A pool robot's gearmotor, 42 mm across, sits in a sealed plastic box and needs a mount that closes the box's end, holds the motor and leads its heat toward the water. All positions are from the shaft's axis. The motor's face has a 25 mm pilot and four M4 threads on a 35 mm circle. On the box side an O-ring of 42 × 2 mm seals against the mount; on the other side one of 46 × 2 mm does, in a cap whose face is 68 × 59 mm. Four 4.2 mm screws on a 47 mm square pass through to the box, and two 4 mm pegs of the cap stand 29 mm either side along its length. The motor's torque peaks at 2.5 N m. The edge is wet with pool water. The yearly need is 60,000.

Both O-rings need a flat, smooth face, and the rim outside them is wet, so I choose a 2 mm plate of 316 stainless steel. Steel against the motor's face also conducts heat far better than a plastic wall would.

The outline follows the cap, 68 × 59 mm with 6 mm corners. The motor's four 4.3 mm holes end 19.7 mm from the axis, inside both rings, so the motor's screws make no leak path. The 4.6 mm box-screw holes and the peg holes lie outside the rings. At the peak each motor screw carries 2.5/(4 × 0.0175) = 36 N sideways, which is little for M4.

The cap holds the shaft's seals, so it must be true to the motor. The 25.1 mm pilot hole and the two 4.1 mm peg holes are therefore pierced in the same station. Blanking leaves burrs that could cut an O-ring, so the plate is tumbled afterwards.

The model, in CadQuery:

```python
"""Motor plate."""

import cadquery as cq

CLEAR = 4.6
PLATE_T = 2
CAP_PITCH = 47
CAP_W = 68
CAP_H = 59
CAP_PEG_Y = 29
GEARMOTOR_PCD = 35
MOTOR_PILOT = 25
SIDES = (1, -1)


def square(pitch):
    return [(s * pitch / 2, t * pitch / 2) for s in SIDES for t in SIDES]


def motor_screws():
    r = GEARMOTOR_PCD / 2
    return [(r, 0), (0, r), (-r, 0), (0, -r)]


def cap_pegs():
    return [(s * CAP_PEG_Y, 0) for s in SIDES]


def make_motor_plate():
    """The gearmotor is screwed to it inside both O-rings, steel on steel, and passes its heat through it to the water."""
    plate = cq.Workplane("XY").rect(CAP_W, CAP_H).extrude(PLATE_T).edges("|Z").fillet(6)
    for d, places in plate_holes():
        plate = plate.cut(cq.Workplane("XY").pushPoints(places).circle(d / 2).extrude(PLATE_T))
    return plate


def plate_holes():
    return [(MOTOR_PILOT + 0.1, [(0, 0)]), (4.3, motor_screws()), (CLEAR, square(CAP_PITCH)), (4.1, cap_pegs())]


result = make_motor_plate()
```
